This pin carries the folding propeller guard of a small drone and is the axis on which the guard turns by hand. Heights count from the seat on the fixed post. Below the seat, the post of glass-filled nylon has a hole 3.5 mm across and 4.4 mm deep. Above it, two cams and the guard's knuckle sit on the pin in bores of 3.1 mm. The knuckle ends at 15.5 mm, under a loose washer 0.3 mm thick with a bore of 3.2 mm.

The guard must stay on against a spring of up to 62 N, yet come off for repair. In a crash the pin takes a bending moment of 2.2 N m at the seat and must not stay bent. The maker needs 2,000,000 a year, for outdoor use.

Bending decides the pin. The bores allow 3.0 mm, whose section modulus is 2.65 mm³, so 2.2 N m gives 830 MPa. That calls for hardened steel of class 10.9, which yields near 940. I choose 23MnB4, headed cold, then hardened and plated with nickel against rust.

Two blows upset a foot of 3.52 mm, 6 mm long; it takes 2.8 diameters of wire, which could buckle under a single blow. It is knurled and set hot in the nylon, so the whole 3 mm section stands at the seat, with no thread to weaken it. The foot's shoulder lies 0.1 mm below the seat and cannot lift the cam. A radius of 0.2 mm eases the corner.

The nylon sets the foot's length. A foot of 4 mm would put the 2.2 N m into it at up to 6 × 2200 / (3.52 × 4²) = 234 MPa, about twice the 110 MPa that moist glass-filled nylon stands; 6 mm gives 104 MPa.

This foot needs a hole 6.4 mm deep, 2 mm deeper than the posts have, and I ask their designer for it. Each front post grows by 2 mm behind the hole. The rear post carries two hinges, whose sockets end only 0.5 mm apart. They cannot move outward, for the folded rear guards clear the front ones by only 0.7 mm. So the rear sockets keep their length but are open at the end, and their holes run on 1.1 mm into the post that is moulded round them, which leaves 0.9 mm of nylon between the two holes.

The knurl is crossed, and rolled up to 3.8 mm across its crests. A plain foot would overlap its hole by only 0.01 mm a side; the crests bite 0.15 mm deep, and 62 N shears the nylon round them at only 62 / (π × 3.8 × 6) = 0.9 MPa.

The free end is flush with the washer at 15.8 mm. It is tapped M2, 3.6 mm deep, for a screw whose head keeps the guard on and can be undone; 62 N is only about 30 MPa in that screw. The bore stops 11 mm above the seat, where the bending is smaller.

CAD program (CadQuery, mm):

```python
"""Hinge pin. A hardened stud. Its knurled foot is set hot in the post, and a screw in its free end keeps the guard on.

The seat on the post lies at z = -9, and the free end points to +z. The foot is drawn
as wide as the crests of its crossed knurl, which is rolled on a blank 3.52 across."""

import cadquery as cq

KNUCKLE_END = 6.5
CAM_SEAT = -9
PIN_D, PIN_ROOT_R, PIN_FOOT_D, PIN_FOOT_L, PIN_FOOT_SUNK = 3, 0.2, 3.8, 6, 0.1  # the foot needs a hole 6.4 deep
PIN_THREAD = 2
PIN_PITCH = 0.4
PIN_TAP_L = 3.6
PIN_BORE_L = 4.8
WASHER_T = 0.3
PIN_TOP = KNUCKLE_END + WASHER_T

root = CAM_SEAT - PIN_FOOT_SUNK
end = root - PIN_FOOT_L
pin = (
    cq.Workplane("XZ")
    .moveTo(0, end)
    .lineTo(PIN_FOOT_D / 2 - 0.3, end)
    .tangentArcPoint((0.3, 0.3))
    .lineTo(PIN_FOOT_D / 2, root)
    .lineTo(PIN_D / 2 + PIN_ROOT_R, root)
    .tangentArcPoint((-PIN_ROOT_R, PIN_ROOT_R))
    .lineTo(PIN_D / 2, PIN_TOP - 0.2)
    .tangentArcPoint((-0.2, 0.2))
    .lineTo(0, PIN_TOP)
    .close()
    .revolve(360, (0, 0), (0, 1))
    .faces(">Z")
    .workplane()
    .cboreHole(PIN_THREAD - PIN_PITCH, PIN_THREAD, PIN_TAP_L, PIN_BORE_L)
)

result = pin
```
